A drone's camera hangs on four rubber balls to keep vibration out of the picture. This part is the upper anchor of those balls, fixed under the craft's keel. Datum: the camera's tilt axis at mid-width; y aft, z up, mm.
- Keel: flat underside at z = 17.5, 27 wide, from y = -23 to 11.5, its floor 1 thick. It has 1.9 mm holes at x = 0, y = -15.5 and 6, with 1.7 x 5 mm thread-forming screws put in from inside.
- Rubber balls: at x = ±7.5, y = -15.5 and 7.5. Each has a 3 mm neck, 1.2 long, from z = 11.8 to 13, under a 4.6 mm head that rises at least 0.9 above the neck. The heads are pulled through by hand.
- Load: about 16 g hangs here; seven times that in a hard landing, 1.1 N.
- 50,000 a year.

With 1.1 N at most, stiffness matters more than strength: a plate that flexes would add a wobble of its own.

The balls' necks fix the plate at 1.2 mm thick, with four 3 mm holes. I make it 21.4 x 30.2 mm with rounded corners, which stays inside the keel's outline and leaves material round every hole.

The heads need air above them, so the plate can't lie against the keel. Two bosses, 4.5 mm tall, hold it off. They are 4.2 mm across at the top and widen downward for draft. Each has a 1.35 mm pilot hole, 4.7 mm deep, for a thread-forming screw from inside the keel, and keeps a closed 1 mm floor.

A rib 1.1 mm wide and 3.5 mm high joins the bosses. It stiffens the plate along its length, and stops 1 mm short of the keel so that only the bosses bear. All of it draws straight up, so a simple two-part mould in ABS makes it.

The model, in FreeCAD:

```python
"""Damper plate."""

import math
import FreeCAD as App
import Part
from FreeCAD import Vector

BODY_Z = 105
TILT_Z = 45.5
WALL, DRAFT, LIGHT_DRAFT = 1.0, 1.0, 0.6
PILOT_D = 1.35
BOSS_D = 3.8
KEEL_Z = -42
MOUNT_W = 21.4
MOUNT_Y = (-19.2, 11)
MOUNT_T = 1.2
DAMPER_PLATE_Z = 11.8
DAMPERS = [(x, y) for y in (-15.5, 7.5) for x in (-7.5, 7.5)]
DAMPER_NECK_D = 3
MOUNT_SCREWS_Y = (-15.5, 6)
DOWN = Vector(0, 0, -1)


def tan(degrees):
    return math.tan(math.radians(degrees))


def pin(at, way, d, length, draft=0):
    """A round solid, d across at its root."""
    if draft:
        return Part.makeCone(d / 2, d / 2 - length * tan(draft), length, at, way)
    return Part.makeCylinder(d / 2, length, at, way)


MOUNT_TOP = BODY_Z + KEEL_Z - TILT_Z


def mount_plate():
    plate = Part.makeBox(MOUNT_W, MOUNT_Y[1] - MOUNT_Y[0], MOUNT_T, Vector(-MOUNT_W / 2, MOUNT_Y[0], DAMPER_PLATE_Z))
    corners = [e for e in plate.Edges if e.BoundBox.ZLength > MOUNT_T / 2]
    plate = plate.makeFillet(3, corners)
    necks = [Part.makeCylinder(DAMPER_NECK_D / 2, MOUNT_T + 2, Vector(x, y, DAMPER_PLATE_Z - 1)) for x, y in DAMPERS]
    return plate.cut(necks)


def rib():
    """The rib between the screw bosses, narrower at its top."""
    z0, z1 = DAMPER_PLATE_Z + MOUNT_T, MOUNT_TOP - 1
    y0, y1 = MOUNT_SCREWS_Y
    root = 0.55
    top = root - (z1 - z0) * tan(LIGHT_DRAFT)
    points = [Vector(-root, y0, z0), Vector(root, y0, z0), Vector(top, y0, z1), Vector(-top, y0, z1)]
    profile = Part.Face(Part.makePolygon(points + points[:1]))
    return profile.extrude(Vector(0, y1 - y0, 0))


bosses, bores = [], []
for y in MOUNT_SCREWS_Y:
    at = Vector(0, y, MOUNT_TOP)
    bosses.append(pin(at, DOWN, BOSS_D + 0.4, MOUNT_TOP - DAMPER_PLATE_Z - MOUNT_T, -DRAFT))
    bores.append(pin(at, DOWN, PILOT_D, MOUNT_TOP - DAMPER_PLATE_Z - WALL))

plate = mount_plate().multiFuse([rib()] + bosses).removeSplitter()
result = plate.cut(bores).removeSplitter()
Part.show(result)
```
